Design the outer plate of the bracket for a rail car's undriven wheel. It holds one end of the wheel's fixed pin and bolts the bracket to the frame.

From the pin's axis, the frame's pad reaches 160 mm each way and from 20 to 110 mm up. It has M12 threads 140 mm either side, at 40 and 90 mm up, and a 10 mm dowel between each pair. Shims go between pad and plate to align the wheel; the dowel holes are then reamed through both.

Two 12 mm webs are welded to the plate's other side, inner faces 105 mm from the axis, from 72 mm below to 85 mm above it. The wheel's face lies 20 mm from the plane that faces the pad. The pin is 40 mm and brings 3.6 kN; the webs bring as much again from its other end. 120 a year.

One plate has to do two jobs: carry the pin low down and reach the frame's screws higher up and further out. So it is a T-like outline cut from 12 mm S235, which welds well to the webs.

The lower body is 250 mm wide. That puts 8 mm of plate outside each web, room for a fillet weld. Only at the pad's height do ears widen it to 316 mm, to take the screws at ±140 mm.

At 12 mm thick the plate leaves 8 mm to the wheel, and the pin presses on its hole with only 3,600 / (40 × 12) = 7.5 MPa. The screw holes are 13.5 mm, so the bracket can shift while it is shimmed. The 10 mm dowel holes then fix the setting, and the wheel keeps its alignment when the bracket is taken off and refitted.

The part in OpenSCAD (millimetres):

```openscad
// Idler plate.

$fn = 96;

CLEAR_12 = 13.5;  // clearance holes
PLATE_T = 12;
FORK_Y = 105;
FORK_LOW = -72;
WELD_LAND = 8;
PAD_Y = 160;
PAD_LOW = 20;
PAD_HIGH = 110;
PAD_SCREWS = [for (y = [-140, 140], z = [40, 90]) [y, z]];
PAD_DOWELS = [for (y = [-140, 140]) [y, 65]];
DOWEL_D = 10;
PIN_D = 40;
CORNER_R = 6;

module holes(centres, d) {
    for (p = centres)
        translate(p) circle(d = d);
}

// Rounds inner and outer corners alike
module outline(corners, radius) {
    offset(r = radius)
        offset(r = -2 * radius)
            offset(delta = radius)
                polygon(corners);
}

module bracket_profile() {
    ear = PAD_Y - 2;
    body = FORK_Y + PLATE_T + WELD_LAND;
    top = PAD_HIGH - 2;
    right = [
        [body, FORK_LOW],
        [body, PAD_LOW - 15],
        [ear, PAD_LOW + 2],
        [ear, top]
    ];
    left = [for (i = [len(right) - 1 : -1 : 0]) [-right[i][0], right[i][1]]];

    difference() {
        outline(concat(right, left), CORNER_R);
        holes(PAD_SCREWS, CLEAR_12);
        holes(PAD_DOWELS, DOWEL_D);
    }
}

module idler_plate() {
    rotate([90, 0, 90])
        linear_extrude(height = PLATE_T)
            difference() {
                bracket_profile();
                circle(d = PIN_D);
            }
}

idler_plate();
```
